A sensor head on a drone turns half a turn each way, driven by a small servo beside it. Design the part that takes the servo's motion up to the head.

Heights are from the underside of the driving gear, which is 3 mm thick, has 20 teeth, module 0.5, 25° pressure angle, and sits 9 mm from the head's axis. It can use 288° of travel, and the head needs 360°. The part runs in a fixed ABS bearing from 3.15 to 10.35 mm, whose bore is 7.5 mm at the bottom and narrows upward by 0.55° a side. The head's ABS hub starts at 10.4 mm and is 3.6 mm deep; its bore is 7.1 mm with a flat 0.4 mm deep, and narrows upward in the same way.

The sensor's plug, 4.2 x 1.4 mm, must pass down through the middle. Nothing else keeps the head from lifting off. Torque peaks at 0.009 N m. Yearly quantity 50,000.

Gear, shaft and retainer can be one moulding. I choose acetal because it slides well in the ABS bearing.

The ratio fixes the teeth: 20 x 288 / 360 = 16, which also suits the 9 mm centres. At 25° pressure angle 16 teeth are not undercut. The peak torque puts only 0.009 / 0.004 = 2.3 N on the teeth, which are 3 mm wide.

The shaft starts at 7.4 mm and tapers with the bearing, so the play stays 0.1 mm along its length. From 10.4 mm up it steps to 7.2 mm with a flat and presses into the hub with 0.1 mm of grip. The gear is wider than the bearing's bore, so once pressed in it keeps the head from lifting.

The bore narrows from 4.85 to 4.58 mm, and the plug's diagonal is 4.43 mm. That leaves about 0.9 mm of wall at the flat and under the teeth.

The driving gear's tips reach to 9 - 5.5 = 3.5 mm from the head's axis, 0.2 mm under the shaft's foot, whose radius is 3.7 mm. A plain foot at 3 mm would rub on them, with no gap, and the head can sink another 0.05 mm before its hub meets the bearing. So the gaps between the teeth run 0.3 mm further up, into the shaft's foot, which leaves 0.25 mm even with the head down. Outside the shaft the teeth end at 3 mm, 0.15 mm below the bearing.

CAD program (CadQuery, mm):

```python
"""Spindle gear. Gear and hollow spindle in one; pressed into the head's hub, it also keeps the head on."""

import math
import cadquery as cq

PIN_DRAFT = 0.55
GEAR_H = 3
PRESSURE_ANGLE = 25
BACKLASH = 0.06
KEY_FLAT = 0.4
HEAD_Z = 89.4
HUB_TOP = 93
SCAN_MODULE = 0.5
SPINDLE_TEETH = 16
TURRET_GEAR_Z = 79
SPINDLE_D = 7.4
SPINDLE_BORE = 4.7
GAP_RISE = 0.3  # the tooth gaps run on into the shaft's foot, clear of the driving gear's tips


def polar(radius, angle):
    return radius * math.cos(math.radians(angle)), radius * math.sin(math.radians(angle))


def key(z0, z1, d, draft=0):
    """A flatted shaft, here the end that carries the head; its flat faces +y."""
    y = d / 2 - KEY_FLAT
    x = math.sqrt((d / 2) ** 2 - y**2)
    return (
        cq.Workplane("XY")
        .workplane(offset=z0)
        .moveTo(-x, y)
        .threePointArc((0, -d / 2), (x, y))
        .close()
        .extrude(z1 - z0, taper=draft)
    )


def gear_outline(module, teeth):
    """Involute teeth; one stands on +x."""
    pitch = module * teeth / 2
    base, tip, root = pitch * math.cos(math.radians(PRESSURE_ANGLE)), pitch + module, pitch - 1.25 * module
    radii = [max(root, base) + (tip - max(root, base)) * k / 4 for k in range(5)]

    def involute(r):
        angle = math.acos(min(base / r, 1))
        return math.degrees(math.tan(angle) - angle)

    def flank(r, side, middle):
        return polar(r, middle + side * (90 / teeth - math.degrees(BACKLASH / 4 / pitch) + involute(pitch) - involute(r)))

    outline = cq.Workplane("XY").moveTo(*flank(radii[0], -1, 0))
    for k in range(teeth):
        middle, after = 360 * k / teeth, 360 * (k + 1) / teeth
        outline = (
            outline.spline([flank(r, -1, middle) for r in radii[1:]], includeCurrent=True)
            .lineTo(*flank(tip, 1, middle))
            .spline([flank(r, 1, middle) for r in radii[-2::-1]], includeCurrent=True)
        )
        if root < base:
            outline = outline.lineTo(*flank(root, 1, middle)).lineTo(*flank(root, -1, after))
        outline = outline.lineTo(*flank(radii[0], -1, after))
    return outline.close()


shoulder, top = HEAD_Z - TURRET_GEAR_Z, HUB_TOP - TURRET_GEAR_Z

gear = gear_outline(SCAN_MODULE, SPINDLE_TEETH).extrude(GEAR_H + GAP_RISE)

# Outside the shaft the teeth end below the bearing
gear = gear.cut(
    cq.Workplane("XY").workplane(offset=GEAR_H).circle(SPINDLE_D).circle(SPINDLE_D / 2).extrude(GAP_RISE)
)

spindle = (
    cq.Workplane("XY")
    .workplane(offset=GEAR_H + GAP_RISE)
    .circle(SPINDLE_D / 2)
    .extrude(shoulder - GEAR_H - GAP_RISE, taper=PIN_DRAFT)
)
bore = cq.Workplane("XY").circle((SPINDLE_BORE + 0.15) / 2).extrude(top, taper=PIN_DRAFT)

result = (
    gear.union(spindle)
    .union(key(shoulder, top, d=SPINDLE_D - 0.2, draft=PIN_DRAFT))
    .faces(">Z")
    .edges()
    .chamfer(0.2)
    .cut(bore)
)
```
